The front of a laboratory detector, 284 mm wide and reaching from z 18 to 208, joins an operator's console on the right to a service bay on the left; x runs from the left side, z from the table, and depth forward from the chassis wall, in mm. Six M4 screws come through that wall at x/z 11.5/85, 11.5/185, 140/185, 164/44, 228/44 and 272/196; a lamp cartridge and a door's flange pass through the bay within x 20 to 94.5, z 26 to 193.5, and a cell holder of 40.5 x 46 at 124.75/103, whose capillaries leave over the bay's lower edge between x 122 and 140, while the 0.1 kg door hangs on M3 screws at x 100, z 42, 51, 169.5 and 178.5 and latches at 17/140. The console takes a keypad of 102 x 127 x 3.6 (its top film is 103.6 x 128.6; behind it stand a display of 88 x 47, 35 above its middle, and a cable socket, 33.7 below) and a mains rocker of 28 x 11 at 255.5/44, a removable bay cover needs slots of 25.5 x 2 for its two hooks at 42/203.8 and 119/203.8 and a magnetic catch at 30.5/29, and 600 are made a year.

Console, bay, screw bosses and door frame meet at many depths. Folded sheet would need several joined pieces; one injection moulding makes them together. PC-ABS of grade V0 is used because a mains switch sits in it. The general wall is 3 mm.

The console leans back by 14°, which turns the keys up toward the user. Its recess is 4 mm deep, so the 3.6 mm keypad lies just below the surface. The rocker sits in a groove nearly 13 mm behind the console's lower edge, where a flat object pushed against the front can't switch it.

The bay's face stands only 9 mm ahead of the chassis, which keeps lamp and cell within reach. Its lamp opening is 79 x 169 mm, and a tab left standing 2.3 mm into it holds the latch's pawl. The cell's opening leaves 0.75 mm all round.

Ribs round the bay have 1.5° of draft. Six bosses, cored from behind, take threaded inserts, so none of the fixing screws shows in front.

CAD program (build123d, mm):

```python
"""Bezel."""

from math import cos, radians, sin, tan
from build123d import *

UP = (0, 0, 1)
RIGHT = (1, 0, 0)
FRONT = (0, -1, 0)
CUT = Mode.SUBTRACT
CLEAR = {2: 2.4, 3: 3.4, 4: 4.5}
WIDTH = 284
SKIRT = 18
TOP = 208
WALL, FACE = 3, -9
BAY_X, CONSOLE_X, CONSOLE_TOP, CONSOLE_LOW, TILT = 150, 278, (-28, 206), 55, 14
CONSOLE_Y = CONSOLE_TOP[0] - (CONSOLE_TOP[1] - CONSOLE_LOW) * tan(radians(TILT))
GROOVE_Y, NOSE_Y, RIB_Y = -53, -48, -18.5
LAMP_BAY = (17, 96), (25, 194)
BEZEL_BOSSES = [(11.5, 85), (11.5, 185), (164, 44), (140, 185), (228, 44), (272, 196)]
COVER_HOOKS = (42, 119)
ROCKER, CATCH = (255.5, 44), (30.5, 29)
PAD_W, PAD_H, PAD_DEPTH = 102, 127, 4
WINDOW_Y = 35
KEY_SOCKET = (0, -33.7)
HINGE = (100, -14)
HINGE_Z = (40.5, 180)
HINGE_SIDES = list(zip(HINGE_Z, (-1, 1)))  # the two hinges face each other, so the door can't be lifted off
LEAF_SCREWS = [z - side * step for z, side in HINGE_SIDES for step in (1.5, 10.5)]
LATCH = (-75.5, 140)
BEAM_Z = 107
CELL_XY = (123, 50)
CELL_BOSS = ((-18.5, 22), (-27, 19))


def at(x, y, z, way=UP, along=None):
    """A place whose own z points along way, and its x along along."""
    return Plane((x, y, z), x_dir=along, z_dir=way).location


def point(place, x=0, y=0, z=0):
    return tuple((place * Pos(x, y, z)).position)


CONSOLE = at((BAY_X + 1 + CONSOLE_X) / 2, *CONSOLE_TOP, (0, -cos(radians(TILT)), sin(radians(TILT))), RIGHT)
KEYPAD = CONSOLE * Pos(0, -78.3, -PAD_DEPTH)


def rod(d, length, *places, mode=Mode.ADD):
    """Cylinders that stand on the places."""
    with Locations(*places):
        Cylinder(d / 2, length, align=(Align.CENTER, Align.CENTER, Align.MIN), mode=mode)


def forward(xs, zs, back, front, r=0, draft=0, mode=Mode.ADD):
    """A block that is drawn from y = back to y = front."""
    with BuildSketch(Plane.XZ.offset(-back)) as outline:
        with Locations((sum(xs) / 2, sum(zs) / 2)):
            RectangleRounded(xs[1] - xs[0], zs[1] - zs[0], r) if r else Rectangle(xs[1] - xs[0], zs[1] - zs[0])
    extrude(outline.sketch, amount=back - front, taper=draft, mode=mode)


def about(middle, size):
    return middle - size / 2, middle + size / 2


def bezel_shell(inset):
    """The bezel's outside, or with an inset its inside: side view and plan cut with each other."""
    side = [(9, TOP + 0.6), CONSOLE_TOP, (CONSOLE_Y, CONSOLE_LOW), (GROOVE_Y, 54), (GROOVE_Y, 35), (CONSOLE_Y, 31), (CONSOLE_Y, SKIRT + 1.1), (9, SKIRT - 0.15)]
    plan = [(-0.15, 9), (0.15, FACE), (BAY_X, FACE), (BAY_X + 1.2, -78), (CONSOLE_X - 1, -78), (WIDTH + 0.8, 9)]
    with BuildPart() as shell:
        for plane, corners, mode in ((Plane.YZ, side, Mode.ADD), (Plane.XY, plan, Mode.INTERSECT)):
            with BuildSketch(plane):
                Polygon(*corners, align=None)
                if inset:
                    offset(amount=-inset, kind=Kind.INTERSECTION)
            extrude(amount=300, both=True, mode=mode)
        split(bisect_by=Plane.XZ)
        if not inset:
            fillet([e for e in shell.edges() if e.center().Y < -0.1 and not e.is_interior], 1.5)
    return shell.part


def bezel_outside():
    with BuildPart() as outside:
        add(bezel_shell(0))
        root = FACE + 1
        forward((6, LAMP_BAY[0][0]), (SKIRT + 0.5, 202.8), root, RIB_Y, draft=1.5)
        forward((6, BAY_X + 2), (199, 202.8), root, RIB_Y, draft=1.5)
        forward((6, LAMP_BAY[0][0]), (SKIRT + 0.5, 75), root, NOSE_Y, draft=1.5)  # nose that carries the catch
        forward((6, 49), (21, 37), root, NOSE_Y, draft=1.5)
        forward((45, 49), (SKIRT + 0.5, 30), root, NOSE_Y, draft=1.5)
        for xs in ((46, 122), (140, BAY_X + 2)):  # sill, with a gap for the capillaries
            forward(xs, (SKIRT + 0.5, 21.7), root, RIB_Y, draft=1.5)
    return outside.part


def bezel_inside():
    """The room that the mould's core forms."""
    with BuildPart() as inside:
        add(bezel_shell(WALL))
        root = FACE + WALL + 1
        forward((8.2, 14.8), (22, 200), root, RIB_Y + 2.3, draft=1.5)
        forward((8.2, 14.8), (22, 72.5), root, NOSE_Y + 2.3, draft=1.5)
        forward((LAMP_BAY[0][0], 46), (LAMP_BAY[1][0], 38.5), root, NOSE_Y + 2.5, draft=1.5)
        with BuildSketch(Plane(KEYPAD).offset(-2.5)):  # wall behind the keypad's recess
            RectangleRounded(PAD_W + 4, PAD_H + 4, 3)
        extrude(amount=PAD_DEPTH + 1, taper=-TILT - 2, mode=CUT)
        for x, z in BEZEL_BOSSES:
            with BuildSketch(Plane.XZ):
                with Locations((x, z)):
                    Circle(4.5)
            extrude(amount=-CONSOLE_Y, taper=-0.6, mode=CUT)
        for x, z in BEZEL_BOSSES:  # holes for the inserts, cored down to the wall
            deep = {11.5: -RIB_Y - 2.3, 140: -FACE - 2, 164: -GROOVE_Y - WALL, 228: -GROOVE_Y - WALL, 272: -CONSOLE_TOP[0] - 1}[x]
            rod(5, 6, at(x, 0, z, FRONT))
            with Locations(at(x, -6, z, FRONT)):
                Cone(2.5, 2.5 - (deep - 6) * tan(radians(0.6)), deep - 6, align=(Align.CENTER, Align.CENTER, Align.MIN))
    return inside.part


back = FACE + WALL
with BuildPart() as bezel:
    add(bezel_outside())
    add(bezel_inside(), mode=CUT)
    with BuildSketch(Plane(KEYPAD)):
        RectangleRounded(PAD_W + 0.6, PAD_H + 0.6, 1)
    extrude(amount=PAD_DEPTH + 1, taper=-TILT - 2, mode=CUT)
    for width, low, high in ((92, WINDOW_Y - 27.5, WINDOW_Y + 25), (34, KEY_SOCKET[1] - 8, KEY_SOCKET[1] + 6)):
        (x, y0, z0), (_, y1, z1) = point(KEYPAD, 0, low), point(KEYPAD, 0, high)
        forward(about(x, width), (z0, z1), y1 + 4, y0 - 1, r=1, mode=CUT)
    with BuildSketch(Plane.XZ.offset(-back)):
        with Locations((sum(LAMP_BAY[0]) / 2, sum(LAMP_BAY[1]) / 2)):
            Rectangle(LAMP_BAY[0][1] - LAMP_BAY[0][0], LAMP_BAY[1][1] - LAMP_BAY[1][0])
        with Locations((LAMP_BAY[0][0], LATCH[1])):  # keeper for the latch's pawl
            RectangleRounded(4.6, 16, 2, mode=CUT)
        with Locations((CELL_XY[0] + sum(CELL_BOSS[0]) / 2, BEAM_Z + sum(CELL_BOSS[1]) / 2)):
            RectangleRounded(42, 47.5, 5)
        with Locations(*[(x, 203.8) for x in COVER_HOOKS]):
            Rectangle(25.5, 2)
        with Locations(*[(HINGE[0], z) for z in LEAF_SCREWS]):
            Circle(CLEAR[3] / 2)
    extrude(amount=WALL, mode=CUT)
    with Locations(*[at(x, FACE, 202.8, FRONT) for x in COVER_HOOKS]):
        Cone(2.3, 2.5, 10, align=(Align.CENTER, Align.CENTER, Align.MIN), mode=CUT)
    forward(about(ROCKER[0], 28.2), about(ROCKER[1], 11.2), GROOVE_Y + WALL, GROOVE_Y, mode=CUT)
    forward(about(CATCH[0], 22.2), about(CATCH[1], 5.6), NOSE_Y + 2.5, NOSE_Y, mode=CUT)

result = bezel.part
```
